Needed: the rear end of a servo motor, with its floating bearing and encoder. Datum: the frame's rear face; plus is rearwards.
- Frame: 130 mm square with scooped corners, bore 112 mm. Grooves 2 mm wide and 1.5 mm deep run along its left and right sides, at ±20.7 and ±26 mm from mid-height, and on across the bracket. Four M5 tie bolts at ±56, ±34 mm pass through, their heads at +5 mm.
- Bearing 6204, 47 mm outside, from -8 to +6 mm. It must slide as the shaft grows, yet not creep round. A wave washer 2 mm high when fitted presses it forward.
- A 17 mm shaft leaves through it.
- Windings end at -6 mm, outside a 76 mm circle.
- Encoder board: three M3 pillars with 6 mm studs, on a 58 mm circle, one at the bottom, standing at +12 mm.
- Encoder cover: seals at +5 mm, four M4 screws at ±34, ±34 mm.
- Two leads pass 41 mm above the axis in a 7 mm bushing.
- Up to 130 °C; 2,000 a year.

The bearing has to slide when cold and when hot, so its seat should grow like the steel ring. That points to cast iron, sand cast, turned on both sides and milled to the frame's outline.

The seat is 47.02 mm. A groove 49.4 mm across in it takes an O-ring of 1.5 mm cord, squeezed by a fifth, which stops creep but lets the ring slide. Behind the bearing a shoulder backs the wave washer, and an 18 mm hole lets the shaft out.

The hub, 60 mm across, reaches forward inside the coils, so the bearing adds little length. A spigot of 111.98 mm centres the bracket and stays 2 mm clear of the windings.

The plate is 5 mm thick. A 72 mm boss raises the pillars to their height and gives their threads depth. The cover's M4 holes end blind in the spigot, so no thread leads past the seal.

CAD program (CadQuery, mm):

```python
"""Rear bracket. The part's z = 0 is the frame's rear face, plus is rearwards and y is up.

Names that begin with AT_ are stations from the gearmotor's mounting face, which lies 245 mm ahead of that.
"""

import cadquery as cq

REAR_BEARING, AT_REAR_BEARING = (20, 47, 14), 237  # 6204
HOUSING_PLAY = 0.02  # the bearing's outer ring slides into an H7 seat, so no fitting force passes through balls
SPIGOT_PLAY = 0.02  # about the mean play of H7/j6 in the frame's bore, all taken off the spigot
AT_MOTOR = 157
MOTOR_W, SCOOP_AT, SCOOP_R, MOTOR_EDGE_R, REAR_EDGE_R = 130, 43, 10, 2, 1.5
GROOVE_W = 2
GROOVE_DEPTH = 1.5
GROOVE_R = 0.8
SIDE_GROOVES = (20.7, 26)
BRACKET_T = 11
FRAME_L, LIP_T, FRAME_SPIGOT_H, FRAME_REAR_BORE = 77, 5, 4, 112
TIE_X, TIE_Y, TIE_HOLE_D = 56, 34, 5.5
SENSOR_R = 41
SENSOR_HOLE_D = 7
REAR_HUB_D, REAR_BOSS_D, REAR_BOSS_H, WAVE_GAP = 60, 72, 7, 2
AT_FRAME = AT_MOTOR + BRACKET_T
AT_REAR_BRACKET = AT_FRAME + FRAME_L
COVER_SCREW_PITCH = 68
BOARD_CIRCLE = 58
COVER_HOLE_L = 7


def corners(x, y):
    return [(x, y), (-x, y), (-x, -y), (x, -y)]


TIE_SPOTS = corners(TIE_X, TIE_Y)
COVER_SCREW_SPOTS = corners(COVER_SCREW_PITCH / 2, COVER_SCREW_PITCH / 2)

AT_WAVE_SEAT = AT_REAR_BEARING + REAR_BEARING[2] + WAVE_GAP
REAR_SEAT_D, SHAFT_NECK_D, PILLAR_HOLE_L = REAR_BEARING[1] + HOUSING_PLAY, 17, 9  # 47 H7, a sliding seat
CORD_GROOVE_D = 49.4
CORD_GROOVE_W = 2
AT_CORD = 246

seat_r, hub_r, boss_r = REAR_SEAT_D / 2, REAR_HUB_D / 2, REAR_BOSS_D / 2
spigot_r = (FRAME_REAR_BORE - SPIGOT_PLAY) / 2
neck_r = (SHAFT_NECK_D + 1) / 2
hub_z = AT_REAR_BEARING - 1 - AT_REAR_BRACKET
boss_z = LIP_T + REAR_BOSS_H
wave_z = AT_WAVE_SEAT - AT_REAR_BRACKET
cord_z = AT_CORD - AT_REAR_BRACKET

turned = (
    cq.Workplane("XZ")
    .moveTo(seat_r + 0.7, hub_z)
    .lineTo(hub_r - 0.5, hub_z)
    .lineTo(hub_r, hub_z + 0.5)
    .lineTo(hub_r, -FRAME_SPIGOT_H - 2)
    .tangentArcPoint((2, 2))
    .lineTo(spigot_r - 0.6, -FRAME_SPIGOT_H)
    .lineTo(spigot_r, -FRAME_SPIGOT_H + 0.6)
    .lineTo(spigot_r, 0)
    .lineTo(MOTOR_W * 0.7, 0)
    .lineTo(MOTOR_W * 0.7, LIP_T)
    .lineTo(boss_r, LIP_T)
    .lineTo(boss_r, boss_z - 1)
    .lineTo(boss_r - 1, boss_z)
    .lineTo(neck_r, boss_z)
    .lineTo(neck_r, wave_z)
    .lineTo(seat_r, wave_z)
    .lineTo(seat_r, cord_z + CORD_GROOVE_W / 2)
    .lineTo(CORD_GROOVE_D / 2, cord_z + CORD_GROOVE_W / 2)
    .lineTo(CORD_GROOVE_D / 2, cord_z - CORD_GROOVE_W / 2)
    .lineTo(seat_r, cord_z - CORD_GROOVE_W / 2)
    .lineTo(seat_r, hub_z + 0.7)
    .close()
    .revolve(360, (0, 0), (0, 1))
)

# The motor's outline: a square with a scoop for a screw head at each corner
bar = cq.Workplane("XY").box(MOTOR_W, 2 * SCOOP_AT, MOTOR_W).edges("|Z").fillet(MOTOR_EDGE_R)
reach = SCOOP_AT + 1
motor = (
    bar.union(bar.rotate((0, 0, 0), (0, 0, 1), 90))
    .edges("|Z")
    .edges(cq.selectors.BoxSelector((-reach, -reach, -MOTOR_W), (reach, reach, MOTOR_W)))
    .fillet(SCOOP_R)
)

# The lip's rear edge is rounded, the boss's foot is not
body = (
    turned.intersect(motor)
    .edges()
    .filter(lambda e: abs(e.Center().z - LIP_T) < 1e-4 and e.Center().Length > boss_r)
    .fillet(REAR_EDGE_R)
)

grooves = (
    cq.Workplane("XY")
    .pushPoints([p for y in SIDE_GROOVES for p in corners(MOTOR_W / 2, y)])
    .rect(2 * GROOVE_DEPTH, GROOVE_W)
    .extrude(LIP_T)
    .edges("|Z")
    .fillet(GROOVE_R)
)

result = (
    body.cut(grooves)
    .copyWorkplane(cq.Workplane("XY", origin=(0, 0, LIP_T)))
    .pushPoints([(0, SENSOR_R)])
    .hole(SENSOR_HOLE_D)
    .pushPoints(TIE_SPOTS)
    .hole(TIE_HOLE_D)
    .pushPoints(COVER_SCREW_SPOTS)
    .hole(4, COVER_HOLE_L)
    .copyWorkplane(cq.Workplane("XY", origin=(0, 0, boss_z)))
    .polarArray(BOARD_CIRCLE / 2, 270, 360, 3)
    .hole(3, PILLAR_HOLE_L)
)
```
